- Connects a feed cylinder's rod to the carriage of a drilling head above it.
- Datum: the carriage's underside, on the centre line.
- The rod's axis is 135 mm below. Its end is 45 mm across with an M20 thread, and meets the front of this part.
- The rod pushes rearward with 105 kN and pulls forward with 72 kN.
- Two gussets, 15 mm thick, stand on the front side at ±70 mm. They join carriage and lug down to 160 mm.
- The part travels inside a beam: rails leave ±90 mm, and cross plates have notches of ±92 mm, 187 mm deep, with 20 mm corner radii.
- Everything here is welded to the carriage.
- 60 a year.

Room is tight, so the beam's notches set the outline. The lug is 172 mm wide and 180 deep, which leaves 4 mm to the rails and 7 under it. Its lower corners have the same 20 mm radii as the notches.

On its own a 25 mm plate would fail: 105 kN × 135 mm = 14.2 kN m would bend it at nearly 800 MPa. With the gussets it only has to span the 140 mm between them. That is 105 × 140 / 4 = 3.7 kN m, on a section of 158 × 25 mm beside the hole, so about 220 MPa in S355.

The rod's end bears flat on the front face when it pushes. A single 22 mm hole takes an M20 screw from behind for the 72 kN pull.

It is laser-cut flat, hole included.

The part in build123d (millimetres):

```python
"""Feed lug. y points up, and the carriage's underside is at y = 400. z = 0 is the middle of the plate's thickness."""

from build123d import *

HEAVY = 25
CLEAR = {3: 3.4, 4: 4.5, 6: 6.6, 8: 9, 10: 11, 12: 13.5, 16: 17.5, 20: 22}  # ISO 273
BEAM_W = (125, 360)
RAIL_H = 30
STRIP_T = 10
CARRIAGE_W = BEAM_W[1] + RAIL_H + STRIP_T
FEED_W = 265


def outline(corners, cut=fillet):
    """A polygon of (x, y) or (x, y, size): a corner with a size is rounded, or chamfered."""
    points = [c[:2] for c in corners]
    if sum(a[0] * b[1] - a[1] * b[0] for a, b in zip(points, points[1:] + points[:1])) < 0:
        points.reverse()
    with BuildSketch() as sketch:
        Polygon(*points, align=None)
        for x, y, size in (c for c in corners if len(c) == 3 and c[2]):
            cut(sketch.vertices().sort_by_distance((x, y, 0))[0], size)
    return sketch.sketch


def plate(thickness, shape, *windows):
    """Extrudes a sketch or a list of corners evenly about z = 0, and cuts the windows out."""
    for k, s in enumerate((shape, *windows)):
        extrude(outline(s) if isinstance(s, list) else s, thickness / 2, both=True, mode=Mode.SUBTRACT if k else Mode.ADD)


def holes(d, points):
    """Holes right through, along z."""
    with Locations(*points):
        Cylinder(d / 2, 2000, mode=Mode.SUBTRACT)


with BuildPart() as p:
    plate(HEAVY, [(-86, CARRIAGE_W), (-86, FEED_W - 45, 20), (86, FEED_W - 45, 20), (86, CARRIAGE_W)])
    holes(CLEAR[20], [(0, FEED_W)])

result = p.part
```
